- Job: the forward fuselage length of an electric drone. It holds the battery tray and carries the nose.
- Datum: S is mm behind the nose, X from the centreline, Z above ground.
- Front joint S 150: 221 wide, Z 204 to 387. The nose cap takes M3 screws at X ±90, Z 322 and X ±66, Z 243; a camera gimbal takes M3 at X ±34, Z 276 and 328. Cables and cooling air pass.
- Rear joint S 520: 305 wide, Z 153 to 425. The next body's 15 mm tongue is glued inside.
- A hatch covers everything above Z 340. Two of its four latches, 8 × 28 × 8, are in this body and start at S 152, X ±101, Z 329. Their bolts run 8 mm aft into the hatch's tabs, 9 × 4 at S 183, and their knobs reach out through the flanks.
- Tray 3 thick, underside Z 232, screws at X ±50, S 183, 358 and 512; it has 15 × 5 slots for battery stops at X ±22, S 368. The 2 kg battery starts at S 370 and must not slide forward.
- Belly: antennas M6 at X ±45, S 300; airspeed probe 6 × 20 at S 215; rangefinder 35 × 21 at S 425; M12 stop socket at X −66, S 205; 8 mm lamp at X −66, S 235.
- −20 to +40 °C; 40 a year.

With its top open over the full length, this body is a trough, and a trough spreads. I give it an 11 mm wide, 1.5 mm thick rim along the sill, a frame at S 358 and a bulkhead at the front. The skin between them can then be 0.8 mm.

Sintered PA12 forms skin, frames and seats in one piece without tooling. It is built standing on end, so that the layers run round the skin.

Three T-beams from wall to wall carry the tray. Each has a 1.5 mm web, 22 mm deep, under a 12 mm flange, and bosses for thread-forming screws. Two stops rise 18 mm above the tray's seat just ahead of the battery.

The bulkhead is 1.5 mm thick, with three windows for cables and air between the screw holes. Every belly device gets a thickened local seat, since a nut or a glued case needs more than 0.8 mm to hold on. Shelves above the latches take their pull.

The part in CadQuery (millimetres):

```python
"""Front body. A station is the brief's S, and runs along -y."""

import math
import cadquery as cq

SIDES = (1, -1)  # right, left
SKIN = 0.8
LAND = 1.5
PLAY = 0.2
PILOT = 2.3
CLEAR = {2: 2.4, 3: 3.4, 4: 4.5}  # clearance holes for metric screws
HULL = [(-7, 10, 295, 309, 302, 2.2, 2.2), (0, 25, 283, 320, 302, 2.2, 2.2), (14, 48, 265, 335, 302, 2.3, 2.3), (54, 77, 240, 357, 302, 2.5, 2.5),
        (100, 96, 221, 373, 302, 2.6, 2.7), (170, 115, 199, 391, 302, 2.7, 2.9), (298, 137, 171, 412, 302, 2.7, 3.1), (458, 150, 155, 423, 302, 2.7, 3.2),
        (570, 153, 152, 425, 302, 2.7, 3.2), (700, 147, 153, 422, 304, 2.7, 3.2), (815, 138, 160, 413, 310, 2.7, 3.2), (920, 128, 179, 399, 320, 2.7, 3.1),
        (1000, 118, 214, 384, 330, 2.7, 2.9), (1060, 104, 262, 368, 335, 2.7, 2.7), (1100, 87, 299, 358, 337, 2.7, 2.7), (1130, 68, 325, 351, 338, 2.7, 2.7)]
NOSE_JOINT = 150
FRONT_JOINT = 520
RIM, FRAME_DEPTH = 11, 13  # width of the rims round openings and of the ring frames
NOSE_SCREWS = [(side * x, z) for side in SIDES for x, z in ((90, 322), (66, 243))]
HATCH_SILL = 340
LATCH_STATIONS, LATCH, LATCH_Z, LATCH_INSET = (NOSE_JOINT + 2, FRONT_JOINT + 2), (8, 28, 8), 329, 13  # front of each case; its size; the bolt's height, and its depth under the skin
BOLT_THROW = 8
HATCH_TAB = (9, 4)
TRAY_Z = 232
TRAY_BEAMS, TRAY_BEAM_DEPTH = (183, 358, 512), 22
TRAY_SCREWS = [(side * 50, station) for side in SIDES for station in TRAY_BEAMS]
BATTERY_FRONT = 370
STOP_X, STOP = 22, (14, 4)  # the battery's end stops
ARMING_X = -66
ARMING_STATION = 205
ARMING_Z = 192
ARMING_PANEL = 3
LAMP_STATION, LAMP_Z, LAMP = 235, 185, (8, 16)  # behind the stop socket, a lamp that is lit while the motors are armed: diameter and length
ANTENNA_X, ANTENNA_STATION, ANTENNA_Z = 45, 300, 169
PITOT_STATION, PITOT_Z = 215, 184
LIDAR_STATION, LIDAR_Z, LIDAR = 425, 156, (35, 21, 14)
CAMERA_Z = 302
GIMBAL_DAMPERS = [(side * 34, z) for side in SIDES for z in (-26, 26)]


def at(x, station, z):
    return cq.Vector(x, -station, z)


def block(xs, stations, zs):
    return cq.Workplane("XY", origin=(xs[0], -stations[1], zs[0])).box(xs[1] - xs[0], stations[1] - stations[0], zs[1] - zs[0], centered=False)


def posts(places, zs, d):
    return cq.Workplane("XY", origin=(0, 0, zs[0])).pushPoints([(x, -station) for x, station in places]).circle(d / 2).extrude(zs[1] - zs[0])


def about(middle, size):
    return middle - size / 2, middle + size / 2


def pad(station, size, radius, zs):
    """An upright prism with round corners."""
    return cq.Workplane("XY", origin=(0, -station, zs[0])).rect(*size).extrude(zs[1] - zs[0]).edges("|Z").fillet(radius)


def hollow(body, room):
    """The body less a room that lies within it and opens into its rear face."""
    rear = body.faces("<Y").val().cut(room.faces("<Y").val())
    walls = body.faces("not <Y").vals() + room.faces("not <Y").vals() + rear.Faces()
    return cq.Workplane(obj=cq.Solid.makeSolid(cq.Shell.makeShell(walls)))


def faired(rows, t):
    """The row at t, on curves that pass through the given rows and never overshoot them."""
    last = len(rows) - 1
    k = min(max(sum(row[0] <= t for row in rows) - 1, 0), last - 1)
    step = rows[k + 1][0] - rows[k][0]
    u = (t - rows[k][0]) / step

    def slope(i, j):
        p, q = ((rows[n + 1][j] - rows[n][j]) / (rows[n + 1][0] - rows[n][0]) for n in (max(i - 1, 0), min(i, last - 1)))
        return 2 * p * q / (p + q) if p * q > 0 else 0

    return [(1 - u) ** 2 * ((1 + 2 * u) * rows[k][j] + u * step * slope(k, j)) + u * u * ((3 - 2 * u) * rows[k + 1][j] - (1 - u) * step * slope(k + 1, j)) for j in range(1, len(rows[0]))]


def spaced(rows, start, end, step):
    """Places for the sections of a loft, at even steps along its outline."""
    fine = [start + (end - start) * k / 400 for k in range(401)]
    run = [0]
    for a, b in zip(fine, fine[1:]):
        run.append(run[-1] + math.hypot(b - a, faired(rows, b)[0] - faired(rows, a)[0]))
    count = math.ceil(run[-1] / step)
    return [fine[sum(length <= run[-1] * k / count for length in run) - 1] for k in range(count)] + [end]


def oval_points(rows, station):
    half, keel, crown, widest, above, below = faired(rows, station)
    points = []
    for k in range(32):
        across, up = math.sin(k * math.pi / 16), -math.cos(k * math.pi / 16)
        full, high = (above, crown - widest) if up > 0 else (below, widest - keel)
        reach = (abs(across) ** full + abs(up) ** full) ** (-1 / full)
        points.append(at(half * reach * across, station, widest + high * reach * up))
    return points


def oval_section(rows, station, wall):
    here, ahead, behind = (oval_points(rows, station + shift) for shift in (0, -0.5, 0.5))
    points = []
    for k, point in enumerate(here):
        along = (here[(k + 1) % 32] - here[k - 1]).normalized()
        outward = cq.Vector(along.z, 0, -along.x)
        points.append(point - outward * (wall * math.hypot(1, (behind[k] - ahead[k]).dot(outward))))
    return cq.Wire.assembleEdges([cq.Edge.makeSpline(points, periodic=True, parameters=list(range(33)))])


def hull(start, end, wall=0):
    """The streamlined body between two stations, or what lies a wall inside it."""
    return cq.Workplane(obj=cq.Solid.makeLoft([oval_section(HULL, station, wall) for station in spaced(HULL, start, end, 30)]))


def hull_half_width(station, z):
    half, keel, crown, widest, above, below = faired(HULL, station)
    full, high = (above, crown - widest) if z > widest else (below, widest - keel)
    return half * (1 - (abs(z - widest) / high) ** full) ** (1 / full)


def frame(station, thick=LAND, depth=FRAME_DEPTH):
    opening = cq.Solid.extrudeLinear(oval_section(HULL, station, depth), [], at(0, thick, 0))
    return block(about(0, 500), (station, station + thick), (0, 700)).cut(cq.Workplane(obj=opening))


def hatch_rim(start, end):
    """A flat flange that follows the edge of the hatch's opening."""
    return block(about(0, 500), (start, end), (HATCH_SILL - LAND, HATCH_SILL + 1)).cut(hull(start - 1, end + 1, RIM))


def latch_line(front):
    """For the latch that starts at this station: the offset of its bolt, and the station of the hatch's tab."""
    tab = front + LATCH[1] + 1 + HATCH_TAB[1] / 2
    return round(hull_half_width(tab, HATCH_SILL)) - LATCH_INSET, tab


def latch_seats(front):
    """A shelf that each latch pulls against, between a frame and a web: what stands, and the ways for the knob and the tab."""
    (x, tab), rear, top = latch_line(front), front + LATCH[1], LATCH_Z + LATCH[2] / 2 + 0.1
    seat = (
        block((x - LATCH[0] / 2, 200), (front - 1, rear), (top, top + 2.5))
        .union(block((x - LATCH[0] / 2, 200), (rear - 2, rear), (top, HATCH_SILL + 1)))
        .union(block((x + LATCH[0] / 2 + 0.1, 200), (rear - 2, rear), (LATCH_Z - 14, top)))
    )
    knob = (
        cq.Workplane("YZ", origin=(x, -(rear - 8 - BOLT_THROW / 2), LATCH_Z))
        .rect(5 + BOLT_THROW, 5)
        .extrude(30)
        .edges("|X")
        .fillet(2.4)
    )
    tab_way = block(about(x, HATCH_TAB[0] + 1), about(tab, HATCH_TAB[1] + 1.6), (LATCH_Z + 5, HATCH_SILL + 2))
    return both_sides(seat), [both_sides(knob), both_sides(tab_way)]


def cross_beam(station):
    """A T section from wall to wall, with its flange under the tray."""
    web = block(about(0, 400), about(station, LAND), (TRAY_Z - TRAY_BEAM_DEPTH, TRAY_Z))
    return web.union(block(about(0, 400), about(station, 12), (TRAY_Z - LAND, TRAY_Z)))


def both_sides(shape):
    return shape.mirror("YZ", union=True)


antennas = [(side * ANTENNA_X, ANTENNA_STATION) for side in SIDES]
arming, lamp = [(ARMING_X, ARMING_STATION)], [(ARMING_X, LAMP_STATION)]
shelves, latch_ways = latch_seats(LATCH_STATIONS[0])

room = (
    hull(NOSE_JOINT + LAND, FRONT_JOINT, SKIN)
    .cut(hatch_rim(NOSE_JOINT, FRONT_JOINT + 1))
    .cut(frame(TRAY_BEAMS[1] - LAND / 2))
    .cut(shelves)
)
for station in TRAY_BEAMS:
    room = room.cut(cross_beam(station))
room = room.cut(posts(TRAY_SCREWS, (TRAY_Z - 10, TRAY_Z), 8))
# The battery's end stops
stop = block(about(STOP_X, STOP[0]), (BATTERY_FRONT - STOP[1], BATTERY_FRONT), (TRAY_Z - 6, TRAY_Z + 18)).union(
    block(about(STOP_X, STOP[0]), (TRAY_BEAMS[1], BATTERY_FRONT), (TRAY_Z - 6, TRAY_Z))
)
room = room.cut(both_sides(stop))

# The hull, with seats in the belly
body = (
    hollow(hull(NOSE_JOINT, FRONT_JOINT), room)
    .union(posts(antennas, (ANTENNA_Z, ANTENNA_Z + 6), 15))
    .union(pad(PITOT_STATION, (11, 25), 5, (PITOT_Z, PITOT_Z + 14)))
    .union(pad(LIDAR_STATION, (LIDAR[0] + 4, LIDAR[1] + 4), 3, (LIDAR_Z - 2, LIDAR_Z + 8)))
    .union(posts(arming, (ARMING_Z, ARMING_Z + 14), 21))
    .union(posts(lamp, (LAMP_Z, LAMP_Z + 10), LAMP[0] + 4))
)

# Bulkhead: windows for cooling air and cables, holes for the nose cap and the gimbal
middle_window = cq.Workplane("XZ", origin=(0, -NOSE_JOINT, CAMERA_Z - 12)).rect(40, 70).extrude(LAND).edges("|Y").fillet(12)
side_windows = (
    cq.Workplane("XZ", origin=(0, -NOSE_JOINT, CAMERA_Z - 12))
    .pushPoints([(-64, 0), (64, 0)])
    .rect(34, 50)
    .extrude(LAND)
    .edges("|Y")
    .fillet(12)
)
screw_holes = (
    cq.Workplane("XZ", origin=(0, -NOSE_JOINT, 0))
    .pushPoints(NOSE_SCREWS + [(x, CAMERA_Z + z) for x, z in GIMBAL_DAMPERS])
    .circle(CLEAR[3] / 2)
    .extrude(LAND)
)
body = body.cut(middle_window).cut(side_windows).cut(screw_holes)

# Hatch and latches
body = body.cut(block(about(0, 500), (NOSE_JOINT - 1, FRONT_JOINT + 1), (HATCH_SILL, 500)))
for way in latch_ways:
    body = body.cut(way)

# Tray screws, and openings through the seats
body = (
    body.cut(posts(TRAY_SCREWS, (TRAY_Z - 8.5, TRAY_Z), PILOT))
    .cut(posts(antennas, (100, 200), 6.4))
    .cut(pad(PITOT_STATION, (6 + PLAY, 20 + PLAY), 3, (100, 210)))
    .cut(pad(LIDAR_STATION, (LIDAR[0] + PLAY, LIDAR[1] + PLAY), 1, (LIDAR_Z, 200)))
    .cut(pad(LIDAR_STATION, (LIDAR[0] - 5, LIDAR[1] - 5), 4, (100, LIDAR_Z + 1)))
    .cut(posts(arming, (100, 210), 12.4))
    .cut(posts(arming, (ARMING_Z + ARMING_PANEL, 220), 17))
    .cut(posts(lamp, (100, 210), LAMP[0] + PLAY))
)

result = body
```
